Rear half of the shell round a robot's right upper arm. Origin: the shoulder's middle; x runs down the arm, y toward the body, z forward.
- It meets the front half at z = 0. The outline there spans y = -70 to 55 at x = 20, -86 to 14 at x = 99, -99 to -10 at x = 167, and -109 to -27 from x = 250; its top is at x = -63.
- Inside, a metal arm carries all loads. It has blocks reaching back to z = -15, drilled for M4 at (98.2, -33.8) and (208, -68).
- The front half has M4 threads there, and at (-14, -12), where the halves meet directly.
- The body's side is at y = 70. A 26 mm shaft comes from it along y.
- The forearm's ball, 38 mm radius, turns about (283, -68).
- Knocks and daily wiping. 100 a year.

The shell curves both ways and needs bosses inside, so at a hundred a year I print it in PA12, then smooth and paint it. The metal arm takes the loads, and a 2.5 mm wall is enough for knocks.

Three bosses, 13 mm across, carry 4.5 mm holes with 8 mm counterbores from behind, so the M4 heads are sunk. Two bosses end on the blocks at z = -15 and locate the shell on the arm. The third runs to the parting plane and closes the halves at the shoulder.

Toward the body the shell has half of a 60 mm collar that ends at y = 68. That keeps 2 mm from the body's side, and its 30 mm opening clears the shaft by 2 mm all round.

At the elbow the inside has a radius of 38.5 mm, but the shell ends above the ball's middle, so the gap to the ball is 2 mm at the rear and widens to 8 mm at the sides. The end is cut on a 20 degree slope, so the rear reaches lower and covers more of the joint.

The model, in CadQuery:

```python
"""Right arm back."""

import math
import cadquery as cq

CLEAR = {4: 4.5}  # clearance holes
WALL = 3  # only sets how deep the shaft's hole cuts; this shell's wall is ARM_WALL
SEAM = 0.3
SHOULDER_X = 282
ARM_WALL = 2.5
ARM_ROWS = [  # along the arm, inner and outer edge, back, front, fullness
    (-63, -59, 65, -50, 50, 4), (20, -55, 70, -50, 50, 3.8), (50, -39, 77, -48, 48, 3.2), (99, -14, 86, -45, 45, 2.6),
    (125, -2, 91, -44, 44, 2.4), (167, 10, 99, -42, 42, 2.2), (212, 21, 106, -41, 41, 2.1), (250, 27, 109, -41, 41, 2), (282, 27, 109, -41, 41, 2),
]
HUB_R = 62
NECK_D, NECK_Y, NECK_L = 60, -68, 30  # the shell's collar toward the torso
ELBOW_X = 283
ELBOW_Y = 68
CUFF, CUFF_TILT = 25, 20  # the cuff ends this far above the elbow, higher in front


def tan(angle):
    return math.tan(math.radians(angle))


BEAM_W = 330
SHAFT_D = 26
SHAFT_FACE = 96
SPINE_T = 8
SPINE_BENDS = (44, 170)
SPINE_Y = BEAM_W / 2 + SHAFT_FACE - SHOULDER_X  # its inner face at the shoulder
FORK = 38
FORK_T = 3
FORK_Y = ELBOW_Y - FORK / 2 - FORK_T - SPINE_T  # the spine's inner face at the fork
SPINE_SLOPE = math.degrees(math.atan2(FORK_Y - SPINE_Y, SPINE_BENDS[1] - SPINE_BENDS[0]))
BLOCK = (16, FORK, 30)
UPPER_BLOCK_X = 108
LOWER_BLOCK_X = 208
HUB_SCREW, ARM_BOSS_D, ARM_SCREW_L = (-14, 12), 13, 40
INSERT_L = {4: 6}


def oval(x, y0, y1, z0, z1, n):
    """A full oval across X; n: 2 an ellipse, 4 nearly square."""
    y, z, edges = (y0 + y1) / 2, (z0 + z1) / 2, []
    for high in (z1 - z, z0 - z):
        turns = [k * math.pi / 400 for k in range(401)]
        fine = [
            cq.Vector(
                x,
                y + (y1 - y) * math.copysign(abs(math.cos(t)) ** (2 / n), math.cos(t)),
                z + high * (math.sin(t) ** (2 / n) if 0 < k < 400 else 0),
            )
            for k, t in enumerate(turns)
        ]
        run = [0]
        for a, b in zip(fine, fine[1:]):
            run.append(run[-1] + (b - a).Length)
        points = [fine[0]]
        for k in range(1, 12):
            s = run[-1] * k / 12
            i = next(j for j, r in enumerate(run) if r > s) - 1
            points.append(fine[i] + (fine[i + 1] - fine[i]) * ((s - run[i]) / (run[i + 1] - run[i])))
        points.append(fine[-1])
        ways = [cq.Vector(0, 0, way * high).normalized() * (run[-1] / 12) for way in (1, -1)]
        edges.append(cq.Edge.makeSpline(points, tangents=ways, parameters=list(range(13)), scale=False))
    return cq.Wire.assembleEdges(edges)


def rounded(row, depth):
    """Rows that close an end over depth, as a barrel about Z."""
    x, y0, y1, z0, z1, n = row
    y, z, out = (y0 + y1) / 2, (z0 + z1) / 2, []
    for f in (0.12, 0.2, 0.3, 0.4, 0.5, 0.6, 0.7, 0.8, 0.87, 0.93, 0.97, 0.99, 1):
        tall = (1 - (1 - f * f) ** 2) ** 0.25
        out.append((x + depth * (1 - math.sqrt(1 - f * f)), y + (y0 - y) * f, y + (y1 - y) * f, z + (z0 - z) * tall, z + (z1 - z) * tall, 2 + (n - 2) * f**2))
    return out


def even(rows):
    """Rows at even steps, on curves that pass through the given ones and never overshoot them."""
    steps = [math.hypot(b[0] - a[0], max(abs(v - u) for u, v in zip(a[1:5], b[1:5]))) for a, b in zip(rows, rows[1:])]
    rates = [[(v - u) / h for u, v in zip(a, b)] for a, b, h in zip(rows, rows[1:], steps)]
    slopes = [rates[0], *([2 * p * q / (p + q) if p * q > 0 else 0 for p, q in zip(a, b)] for a, b in zip(rates, rates[1:])), rates[-1]]
    out, count = [], min(max(round(sum(steps) / 12), 20), 40)
    for i in range(count):
        s, k = i * sum(steps) / (count - 1), 0
        while k < len(steps) - 1 and s > steps[k]:
            s, k = s - steps[k], k + 1
        t, h = s / steps[k], steps[k]
        out.append([(1 + 2 * t) * (1 - t) ** 2 * a + t * (1 - t) ** 2 * h * p + t * t * (3 - 2 * t) * b + t * t * (t - 1) * h * q for a, b, p, q in zip(rows[k], rows[k + 1], slopes[k], slopes[k + 1])])
    return out


def body(rows, wall=0, start=0):
    """A smooth solid along X through rows; start closes it over that depth. With wall: the room inside."""
    if wall:
        def slope(k, i):
            a, b = rows[max(k - 1, 0)], rows[min(k + 1, len(rows) - 1)]
            return (b[i] - a[i]) / (b[0] - a[0])

        rows = [(r[0], *(r[i] + wall * math.hypot(1, slope(k, i)) * (1 if i % 2 else -1) for i in range(1, 5)), r[5]) for k, r in enumerate(rows)]
    if start:
        rows = rounded((rows[0][0] + wall, *rows[0][1:]), start - wall) + rows[1:]
    return cq.Solid.makeLoft([oval(*r) for r in even(rows)])


def arm_form(wall=0):
    return cq.Workplane(obj=body(ARM_ROWS, wall, start=HUB_R))


UPPER_BLOCK = (
    cq.Location((UPPER_BLOCK_X, SPINE_Y + SPINE_T / 2 + (UPPER_BLOCK_X - SPINE_BENDS[0]) * tan(SPINE_SLOPE), 0))
    * cq.Location((0, 0, 0), (0, 0, 1), SPINE_SLOPE)
    * cq.Location((0, SPINE_T / 2, 0))
)
LOWER_BLOCK = cq.Location((LOWER_BLOCK_X, ELBOW_Y - FORK / 2, 0))
ARM_SCREWS = [  # x, y, and where the bosses end
    (*HUB_SCREW, 0),
    *[(*(place * cq.Location((0, FORK / 2, 0))).toTuple()[0][:2], BLOCK[2] / 2) for place in (UPPER_BLOCK, LOWER_BLOCK)],
]


def bore(d, depth, place):
    """A hole's tool, down from place."""
    return cq.Workplane("XY", origin=place).circle(d / 2).extrude(-depth)


def upper_arm():
    """The back half of the left upper arm."""
    neck = cq.Workplane("ZX", origin=(0, NECK_Y, 0))
    shell = (
        arm_form()
        .union(neck.circle(NECK_D / 2).extrude(NECK_L))
        .cut(arm_form(ARM_WALL))
        .cut(neck.workplane(offset=ARM_WALL).circle(NECK_D / 2 - ARM_WALL).extrude(NECK_L))
        .cut(neck.circle((SHAFT_D + 4) / 2).extrude(2 * WALL, both=True))
    )

    cuff_plane = cq.Plane(origin=(ELBOW_X - CUFF, 0, 0), xDir=(0, 1, 0), normal=(1, 0, tan(CUFF_TILT)))
    shell = shell.cut(cq.Workplane(cuff_plane).rect(500, 500).extrude(200))
    shell = shell.cut(cq.Workplane("XY", origin=(100, 0, -SEAM / 2)).rect(800, 800).extrude(150))

    # bosses with seats for the screws
    clip = arm_form(ARM_WALL / 2)
    for x, y, z in ARM_SCREWS:
        boss = cq.Workplane("XY", origin=(x, y, -z)).circle(ARM_BOSS_D / 2).extrude(-60)
        shell = shell.union(boss.intersect(clip))
    for x, y, z in ARM_SCREWS:
        shell = shell.cut(bore(CLEAR[4], 60, (x, y, 0)))
        shell = shell.cut(bore(8, 60, (x, y, z + INSERT_L[4] - ARM_SCREW_L)))
    return shell


result = upper_arm().mirror("XZ")
```
